On the robot's turret a 25 mm cable bundle comes up through the deck and fans out. People drop tools there and lean on it. Give it a roof.

From the column's axis, x is forward and y left; heights are above the deck. The bundle rises on the axis. Its main branch climbs to a height of 85 and leaves to the rear right, passing x −44, y −36. Thinner leads go left and forward at heights of 55 to 70, and must stay free. You may use two M6 threads in the deck, at x −62, y −6 and 16.

A sheet wall stands at y = 29. The round shoulder, 114 mm in radius, is centred at x 150, height 140. The roof should bear 400 N at its front edge. 1,500 a year; it's wet and oily up there.

The threads lie behind the bundle, so the guard has to reach over it from one leg. I fold it from a single 4 mm S355 sheet, cut by laser and powder coated.

The foot points to the rear, over the two threads. The leg is 46 mm wide and stands between the sheet wall, 2 mm away, and the main branch, which passes its right edge. Above the branch the sheet widens to 71 mm, leans forward by 30 degrees and then turns level. This roof lies about 157 mm above the deck and ends at x 32, some 5 mm from the shoulder. A cheek folds down at its right side against knocks. Front and left stay open for the leads.

With 400 N at the front edge, 82 mm from the foot's bend, the 46 mm width sees 32.8 N m, or 267 MPa; S355 yields at 355. That is without help from the shoulder. Left free, the edge would move about 7 mm forward and 6 mm down, so from some 250 N it leans on the shoulder, which is part of the turret and takes a share of the load. The paint may be marked there. Standing free, 3 mm sheet would see 475 MPa, and the guard would stay bent.

CAD program (CadQuery, mm):

```python
"""Cable guard. The origin lies on the column's axis, 385 mm below the deck."""

from math import cos, radians, sin
import cadquery as cq

BRACKET = 4
CLEAR = {3: 3.4, 4: 4.5, 5: 5.5, 6: 6.6, 8: 9, 10: 11, 12: 13.5, 16: 18}
DECK_Z = 385

GUARD_SCREWS = [(-62, y, DECK_Z) for y in (-6, 16)]
GUARD_X, GUARD_Y, GUARD_KNEE = -46, (-44, -19, 27), 496  # y: hood's edge, leg's edges

(hood, near, far), low = GUARD_Y, DECK_Z + 2 * BRACKET
inner, outer = BRACKET, 2 * BRACKET  # bend radii
s, c = sin(radians(30)), cos(radians(30))

# Bend centres (x, z)
foot_x = GUARD_X - inner
knee_x = GUARD_X + outer
top_x, top_z = knee_x + 48 * s, GUARD_KNEE + 48 * c

# Foot, leg, slope and top as one bent strip
guard = (
    cq.Workplane("XZ", origin=(0, far, 0))
    .moveTo(foot_x - 21, low - inner)
    .lineTo(foot_x, low - inner)
    .tangentArcPoint((GUARD_X, low), relative=False)
    .lineTo(GUARD_X, GUARD_KNEE)
    .tangentArcPoint((knee_x - outer * c, GUARD_KNEE + outer * s), relative=False)
    .lineTo(top_x - outer * c, top_z + outer * s)
    .tangentArcPoint((top_x, top_z + outer), relative=False)
    .lineTo(top_x + 46, top_z + outer)
    .lineTo(top_x + 46, top_z + inner)
    .lineTo(top_x, top_z + inner)
    .tangentArcPoint((top_x - inner * c, top_z + inner * s), relative=False)
    .lineTo(knee_x - inner * c, GUARD_KNEE + inner * s)
    .tangentArcPoint((GUARD_X + BRACKET, GUARD_KNEE), relative=False)
    .lineTo(GUARD_X + BRACKET, low)
    .tangentArcPoint((foot_x, DECK_Z), relative=False)
    .lineTo(foot_x - 21, DECK_Z)
    .close()
    .extrude(far - hood)
)

# The leg and foot are narrower than the hood
beside_leg = (
    cq.Workplane("YZ")
    .polyline([(near, DECK_Z), (near, GUARD_KNEE - 12), (hood, GUARD_KNEE - 6), (hood, DECK_Z)])
    .close()
    .extrude(-100)
)
leg_mid = GUARD_X + BRACKET / 2
guard = (
    guard.cut(beside_leg)
    .edges(cq.selectors.NearestToPointSelector((leg_mid, hood, GUARD_KNEE - 6)))
    .fillet(3)
    .edges(cq.selectors.NearestToPointSelector((leg_mid, near, GUARD_KNEE - 12)))
    .fillet(8)
    .edges("|Z and <X")
    .fillet(4)
)

screw_holes = cq.Workplane("XY").pushPoints(GUARD_SCREWS).circle(CLEAR[6] / 2).extrude(BRACKET)
guard = guard.cut(screw_holes)

# Cheek, folded down from the top's side
cheek_bend = (
    cq.Workplane("XZ", origin=(top_x + 5, hood, top_z))
    .moveTo(0, inner)
    .rect(41, BRACKET, centered=False)
    .revolve(90, (0, 0, 0), (1, 0, 0))
)
cheek = (
    cq.Workplane("XZ", origin=(top_x + 5, hood - inner, top_z))
    .polyline([(0, 0), (41, 0), (41, -36), (-20, -42), (-20, -32)])
    .close()
    .extrude(BRACKET)
    .edges("|Y")
    .filter(lambda e: e.Center().z < top_z - 1)
    .fillet(4)
)

result = guard.union(cheek_bend).union(cheek)
```
